One of these sits on each side of a sliding handle and joins the handle's tubes to two HGH20CA rail blocks, one above the other with their centres 382 mm apart. Each block is 44 mm wide and has four M5 threads, 32 mm across and 36 mm along the rail. A 28 mm tube meets the part square on at the upper block's centre and a 25 mm tube at the lower one's; both are welded on. On one side a spring balancer is held by two M5 screws, 171 and 199 mm above the lower block's centre. A 150 N push at the handle's far end puts about 520 N on the lower tube and 370 N on the upper. Yearly number: 120.

Each tube lands right over a rail block, so its force goes straight through and the part needs little strength of its own. It is one flat strip, laser-cut from 6.35 mm S355, 50 × 454 mm. A single strip also holds both blocks' holes at one fixed distance.

The block screws pass through eight 5.5 mm holes. They lie 24 mm from the tube's centre, so an 8.5 mm screw head keeps nearly 6 mm from the 28 mm tube, enough for the weld.

The balancer's two holes are tapped M5 in the plate, which saves nuts behind it, where the rail runs. Both plates get them, so one piece serves either side.

An 8 mm hole at the centre of each tube lets the hot gas out while the tube's end is welded shut. The corners are rounded to 4 mm.

The part in CadQuery (millimetres):

```python
"""Carriage plate. Y runs up the rail from a zero 415 mm below the lower block's centre; the face at z = 0 lies on the blocks."""

import cadquery as cq

T6 = 6.35
CLEAR = {4: 4.5, 5: 5.5, 6: 6.6, 8: 9, 10: 11, 12: 13.5, 16: 17.5}


def corners(x, y):
    return [(x, y), (-x, y), (-x, -y), (x, -y)]


BLOCK_SCREWS = corners(16, 18)
BALANCER_Z = 600
BALANCER_SCREWS = [(0, -14), (0, 14)]
HANDLE_TOP = 797
BRACE_Z = 415
CARRIAGE_END = 36

CARRIAGE_SCREWS = [(y, z + dz) for z in (HANDLE_TOP, BRACE_Z) for y, dz in BLOCK_SCREWS]
CARRIAGE_TAPS = [(y, BALANCER_Z + dz) for y, dz in BALANCER_SCREWS]

low, high = BRACE_Z - CARRIAGE_END, HANDLE_TOP + CARRIAGE_END

result = (
    cq.Workplane("XY")
    .center(0, (low + high) / 2)
    .rect(50, high - low)
    .extrude(T6)
    .edges("|Z")
    .fillet(4)
    .faces(">Z")
    .workplane(origin=(0, 0, T6))
    .pushPoints(CARRIAGE_SCREWS)
    .hole(CLEAR[5])
    .pushPoints(CARRIAGE_TAPS)
    .hole(5)
    .pushPoints([(0, HANDLE_TOP), (0, BRACE_Z)])  # vents of the tubes
    .hole(8)
)
```
